- Non-return valve at the outlet of a rotary vane vacuum pump's stages. It lets gas and oil out, then shuts by itself before air can return.
- Seat: flat iron floor of an oil-filled well, with an 8 mm port. The port's centre is the datum.
- Well: 16 mm wide, ending in an 8 mm radius round an M5 thread 28 mm from the datum. Round the port it widens to 22 mm.
- Above it, a rigid stop clamps everything beyond 22.5 mm from the datum and limits the lift over the port to 2 mm.
- Motion: up to two openings a turn at 1,450 rpm, for years of continuous duty.
- Load when shut: up to 1.5 bar across the port.
- Opening: 0.3 bar should lift it at least 0.8 mm.
- Oil at 70 to 80 °C, with some water vapour.
- 9,000 a year, three per pump.

- **Principle.** At 2,900 openings a minute a hinge would wear, so the valve is a flat reed that bends. It is laser-cut from 0.3 mm stainless 301 spring strip and tumbled.
- **Thickness.** Over the 22.5 mm free length its stiffness is about 1.8 N/mm. 0.3 bar on the 8 mm port gives 1.5 N and lifts it nearly 0.9 mm. A 0.4 mm reed would be 2.4 times as stiff and lift under 0.4 mm.
- **Stress.** At 2 mm of lift the root sees 3 × 193,000 × 0.3 × 2 ÷ (2 × 22.5²), about 340 MPa. Hard-rolled strip suits such repeated bending. Shut, the reed spans only the port, and 1.5 bar there causes about 33 MPa.
- **Outline.** 15.4 mm wide with round ends, 43.4 mm long. It overlaps the port by 3.7 mm all round. With 0.3 mm to each wall, the well keeps it straight, so one 5.5 mm screw hole is enough.

The model, in CadQuery:

```python
"""Discharge valve."""

import cadquery as cq

CLEAR = {5: 5.5, 6: 6.6, 8: 9}
REED_W = 15.4
REED_T = 0.3
REED_SCREW = 28

thickness = REED_T

blank = (
    cq.Workplane("XY")
    .center(REED_SCREW / 2, 0)
    .slot2D(REED_SCREW + REED_W, REED_W)
    .extrude(thickness)
    .faces(">Z")
    .workplane(origin=(REED_SCREW, 0, thickness))
    .hole(CLEAR[5])
)

result = blank
```
